This piece is the bay of a robot vacuum's docking station: floor, walls, and the barrier between the wash area and 230 V parts.

Datum: floor, middle of the front; y rearward, z up.

- Parked robot: 350 wide, 80 high, rear at y 201.
- Housing mouth: 383 wide, 139 high.
- Frame above: screws at x ±120, y 32 and 186, z 146; it brings about 90 N.
- Rear cover: y 265.3; screws at x ±173, z 66 and 121.
- Through the back wall: scrubber arm 12 wide (its carriage behind the wall is 16), z 25 to 30, travelling x ±110; dust spout ø28 at x -62, z 69; drain spigot ø7.9 at x -100, z 13.5, with a sleeve ø10.2 x 5.
- Charging contacts: screws at x ±22, z 77.
- Boards behind: seats at y 217 and 226.
- Dryer, 20 V: body 40 x 40 against the back of the wall at x 160, z 31; its outlet, 28 wide and 12 high at z 20, blows through the wall.
- Scrubber brackets: seats at y 217, screws at x ±131, z 16.5 and 49.5.
- Robot guides on the side walls: pegs ø3.9 at y 30 and 46, z 85.
- Light guide in the roof: 150 wide, y 2.5 to 13.5. Beacon behind the back wall: lens ø5 at x 0, z 82.
- Base catches: side windows at y 7.5 to 15, z 10 to 14.
- Up through the roof, behind the back wall: dust riser ø36 at x -62, drain hose at x -112, leads at x -14, 51 and 128.

No finger may reach the mains. 100,000 a year.

Mains parts sit right behind this wall, so I choose flame-retardant PC-ABS. One moulding makes bay, barrier and mounting wall, which leaves no joint for water to pass.

It is drawn along the bay. With 0.55° of draft, each side closes in by about 2 mm from mouth to back wall. Walls are 3.1 mm.

The back wall is 3 mm thick and starts at y 206, 5 mm behind the robot. The scrubber's slot is 238 mm long, for the arm's width and travel, but only 8.5 mm high, so a 12 mm test finger stops there; a child's, 8.6 mm, is to be tested. The dryer's opening, 30 x 14 mm, does let a 12 mm finger in. The dryer's body, flush behind the wall, doesn't surely stop it: its outlet, 28 x 12 mm, lies in line with the opening and takes a child's finger, so only the parts inside the dryer bar the way to the mains. Three upright bars, 2 mm thick, must be moulded across the opening; they leave gaps of 6 mm, too narrow for either finger, and cover about a fifth of the outlet. Until then the station must never run without the dryer; the child's finger is to be tested there too. Screw posts behind the wall bring the boards to their seats. The rear cover's posts, 56 mm tall, are cored from the front, to avoid sink marks. Those at y 226 are solid for 8 mm at the foot and may leave marks in the bay unless they are cored too.

The walls run on behind to y 265.3, where draft from both sides thins them to 2 mm, and box in the electrics. A rim round the front fills the housing's mouth with 0.3 mm of gap at each side. Slides form the roof's bosses and the side windows.

The part in CadQuery (millimetres):

```python
"""Bay liner."""

import math
import cadquery as cq

SLIGHT = 0.6  # draft on ribs and deep walls
BOSS_D = 6.4
PILOT_D = 2.15
PILOT_DEPTH = 9
SMALL_BOSS_D = 4.6
SMALL_PILOT_D = 1.6


def climb(run, angle):
    return run * math.tan(math.radians(angle))


def lean(height, draft):
    return climb(abs(height), draft)


def both(*points):
    """Each point and its twin on the left."""
    return [(side * p[0], *p[1:]) for p in points for side in (-1, 1)]


PLATE_X = 22
PORT_X = -62
PORT_Z = 37
SOCKET_DEPTH = 7
PORT_SLEEVE = (10.2, 7.3, 5)
LARGE_NIPPLE = (5, 3)
NIPPLE_L = 8
DEEP = 0.55  # draft on the station's walls
BAY_HALF, BAY_TOP, BAY_CORNER = 191, 139, 16
RAMP_FRONT = -180
RAMP_NOSE = 3
RAMP_SLOPE = 4.5
PARK_Y = 28  # the robot's axle
LIGHT_HALF, LIGHT_Z = 75, (133.4, 137.2)
GUIDE_AT = (38, 85)
LINER_Y, WEB_Y, LINER_BACK = 2.5, 206, 265.3
WEB_BACK = WEB_Y + 3
LINER = 187.6, 3, 136.5  # half width, underside, top
LINER_WALL = 3.1
ROOF_SCREWS, ROOF_BOSS_Z = both((120, 32), (120, 186)), 146
COVER_SCREWS = both((173, 121), (173, 66))
DRAIN_AT = -100, 13.5
DRYER_AT = (160, 31)
SLOT_Z = 22, 30.5
SCRUB_TRAVEL = 110
SCRUB_W = 16
SCRUB_Z = 33
BRACKET_FOOT_Y = 216
BRACKET_SCREW_X = 131
BRACKET_SCREWS = both(*((BRACKET_SCREW_X, SCRUB_Z + side * 16.5) for side in (-1, 1)))
RISER = (36, 32)
SPOUT_D = 28
BLOWER_AT = (128, 135)
CONTROL_AT = (10, 94)
CONTROL_Y = 226
CONTROL_POSTS = [(CONTROL_AT[0] + i * 42, CONTROL_AT[1] + k * 28) for i in (-1, 1) for k in (-1, 1)]
SUPPLY_AT, SUPPLY_Y = (113, 104), 217
SUPPLY_POSTS = [(SUPPLY_AT[0] + i * 47.5, SUPPLY_AT[1] + k * 22) for i in (-1, 1) for k in (-1, 1)]
RELAY_AT, DRAIN_PUMP_AT = (20, 52), (-128, 96)
DRYER_POSTS = [(DRYER_AT[0] + dx, DRYER_AT[1] + 24) for dx in (-14, 2)]
HOSE_NOTCH_X, LEAD_HOLE, LIGHT_LEAD_X = -112, (-14, 246), 51
RELAY_POSTS = [(RELAY_AT[0] + i * 17, RELAY_AT[1]) for i in (-1, 1)]
DRAIN_PUMP_POSTS = [(DRAIN_PUMP_AT[0], DRAIN_PUMP_AT[1] + k * 19) for k in (-1, 1)]
BEACON_AT = 0, 82
CONTACT_LEAD_Z = 85
CONTACT_SCREW_Z = 77
CATCH_Z = (8, 13.5)


def ramp_z(y):
    return RAMP_NOSE + climb(y - RAMP_FRONT, RAMP_SLOPE)


def parked_z(y, z):
    """How high a point of the robot lies in the station."""
    slope = math.radians(RAMP_SLOPE)
    return ramp_z(PARK_Y) + y * math.sin(slope) + z * math.cos(slope)


PORT_LEVEL = round(parked_z(162, PORT_Z), 1)


def pins(points, d, start, end, plane="XZ"):
    """Round drafted pins, d across at height end."""
    rise = abs(end - start)
    way = cq.Vector(0, 0, math.copysign(1, end - start))
    pin = cq.Solid.makeCone(d / 2 + lean(rise, SLIGHT), d / 2, rise, cq.Vector(0, 0, 0), way)
    return cq.Workplane(plane).workplane(offset=start).pushPoints(points).eachpoint(lambda loc: pin.moved(loc), True)


def screw_post(body, points, foot, top, through=None, plane="XZ"):
    """Screw bosses; tall ones are cored out from the far side of the wall (through) up to their pilot holes."""
    way = math.copysign(1, top - foot)
    body = body.union(pins(points, BOSS_D, foot, top, plane))
    body = body.cut(pins(points, PILOT_D, top, top - way * PILOT_DEPTH, plane))
    if through is not None:
        body = body.cut(pins(points, 3.6, through, top - way * (PILOT_DEPTH + 1.5), plane))
    return body


def section(half, narrow, low, top, foot, corner):
    """An outline half wide each way at its foot and narrow at its top, with rounded corners."""
    return (
        cq.Sketch()
        .polygon([(-half, low), (half, low), (narrow, top), (-narrow, top), (-half, low)])
        .vertices("<Y")
        .fillet(foot)
        .reset()
        .vertices(">Y")
        .fillet(corner)
        .reset()
    )


def arch(half, low, top, corner, foot):
    return section(half, half - lean(top - low, DEEP), low, top, foot, corner)


def liner_section(inset, corner):
    half, low, top = LINER
    return section(half - inset, half - inset, low + inset, top - inset, 6.2 - inset, corner - inset)


GUIDE_PEGS = [(GUIDE_AT[0] + dy, GUIDE_AT[1]) for dy in (-8, 8)]
GUIDE_HOLE_D, GUIDE_SLOT = 4, 0.8  # the rear peg's hole is so much longer than wide
WEB_FILLET = 1
CATCH_WINDOW = 7.5, 15, CATCH_Z[0] + 2, CATCH_Z[1] + 0.6

web, back = -WEB_Y, -WEB_BACK  # heights along -y
mouth = cq.Plane(origin=(0, LINER_Y, 0), xDir=(-1, 0, 0), normal=(0, 1, 0))  # looking into the bay

liner = cq.Workplane(mouth).placeSketch(liner_section(0, 13)).extrude(LINER_BACK - LINER_Y, taper=DEEP)

# the dark frame round the mouth
frame = cq.Workplane(mouth).placeSketch(arch(BAY_HALF + 0.3, LINER[1], BAY_TOP - 0.3, BAY_CORNER - 0.3, 2)).extrude(3)
liner = liner.union(frame)

bay = (
    cq.Workplane(mouth)
    .placeSketch(liner_section(LINER_WALL, 13))
    .extrude(WEB_Y - LINER_Y, taper=DEEP)
    .faces(">Y")
    .edges()
    .fillet(WEB_FILLET)
)
rear = (
    cq.Workplane("XZ", origin=(0, LINER_BACK, 0))
    .placeSketch(liner_section(lean(LINER_BACK, DEEP) + 2, 13))
    .extrude(LINER_BACK - WEB_BACK, taper=DEEP)
    .faces("<Y")
    .edges()
    .fillet(WEB_FILLET)
)
liner = liner.cut(bay).cut(rear)

# the light's recess and opening
light_recess = (
    cq.Workplane("XY")
    .box(2 * LIGHT_HALF, 3, LIGHT_Z[1] - LIGHT_Z[0] + 1, centered=(True, False, False))
    .translate((0, LINER_Y, LIGHT_Z[0] - 1))
)
light_opening = (
    cq.Workplane("XY")
    .box(2 * LIGHT_HALF, 11, LINER_WALL + 1.5, centered=(True, False, False))
    .translate((0, LINER_Y + 3, LINER[2] - LINER_WALL - 0.5))
)
liner = liner.cut(light_recess).cut(light_opening)

# guide holes and catch windows, through both sides
reach = LINER[0] + 1
y0, y1, z0, z1 = CATCH_WINDOW
liner = (
    liner.cut(cq.Workplane("YZ").pushPoints(GUIDE_PEGS[:1]).circle(GUIDE_HOLE_D / 2).extrude(reach, both=True))
    .cut(cq.Workplane("YZ").pushPoints(GUIDE_PEGS[1:]).slot2D(GUIDE_HOLE_D + GUIDE_SLOT, GUIDE_HOLE_D).extrude(reach, both=True))
    .cut(cq.Workplane("YZ").center((y0 + y1) / 2, (z0 + z1) / 2).rect(y1 - y0, z1 - z0).extrude(reach, both=True))
)

liner = screw_post(liner, ROOF_SCREWS, LINER[2] - 2.5, ROOF_BOSS_Z, plane="XY")
liner = screw_post(liner, COVER_SCREWS, back, -LINER_BACK, web)
liner = screw_post(liner, CONTROL_POSTS, back, -CONTROL_Y)
liner = screw_post(liner, SUPPLY_POSTS + RELAY_POSTS + DRAIN_PUMP_POSTS + DRYER_POSTS, back, -SUPPLY_Y)
liner = screw_post(liner, BRACKET_SCREWS, back, -BRACKET_FOOT_Y - 1)

contacts = both((PLATE_X, CONTACT_SCREW_Z))
liner = liner.union(pins(contacts, SMALL_BOSS_D, back, back - 4.4))
liner = liner.cut(pins(contacts, SMALL_PILOT_D, web, back - 4.4))

on_web = cq.Workplane("XZ", origin=(0, WEB_BACK, 0))
thick = WEB_BACK - WEB_Y
for points, d in (
    (both((PLATE_X, CONTACT_LEAD_Z)), 3),  # their leads
    ([(PORT_X, PORT_LEVEL)], SPOUT_D + 0.2),
    ([BEACON_AT], 6),
):
    liner = liner.cut(on_web.pushPoints(points).circle(d / 2).extrude(thick))

# a cup for a spigot, with the seat of a sealing sleeve in it and a hose nipple under it
floor, (outside, inside) = web - SOCKET_DEPTH, LARGE_NIPPLE
liner = (
    liner.union(pins([DRAIN_AT], PORT_SLEEVE[0] + 3.4, back, floor - 1.8))
    .union(pins([DRAIN_AT], outside, floor - 1.8, floor - 1.8 - NIPPLE_L))
    .cut(pins([DRAIN_AT], PORT_SLEEVE[0] + 0.04, web + 2 * WEB_FILLET, floor))  # its mouth passes the fillet
    .cut(pins([DRAIN_AT], inside, floor, floor - 1.8 - NIPPLE_L))
)

# the scrubber's slot
scrubber_slot = (
    on_web.center(0, (SLOT_Z[0] + SLOT_Z[1]) / 2)
    .rect(2 * SCRUB_TRAVEL + SCRUB_W + 2, SLOT_Z[1] - SLOT_Z[0])
    .extrude(thick)
    .edges("|Y")
    .fillet(2)
)
dryer_opening = on_web.center(DRYER_AT[0], 20).rect(30, 14).extrude(thick).edges("|Y").fillet(3)
liner = liner.cut(scrubber_slot).cut(dryer_opening)

# riser, hose and leads pass the roof
for x, width in ((PORT_X, RISER[0] + 2), (HOSE_NOTCH_X, 30), (LEAD_HOLE[0], 8), (LIGHT_LEAD_X, 8), (BLOWER_AT[0], 12)):
    notch = (
        cq.Workplane("XZ", origin=(0, LINER_BACK, 0))
        .center(x, 134)
        .rect(width, 12)
        .extrude(LINER_BACK - WEB_BACK - 4, taper=SLIGHT)
    )
    liner = liner.cut(notch)

result = liner
```
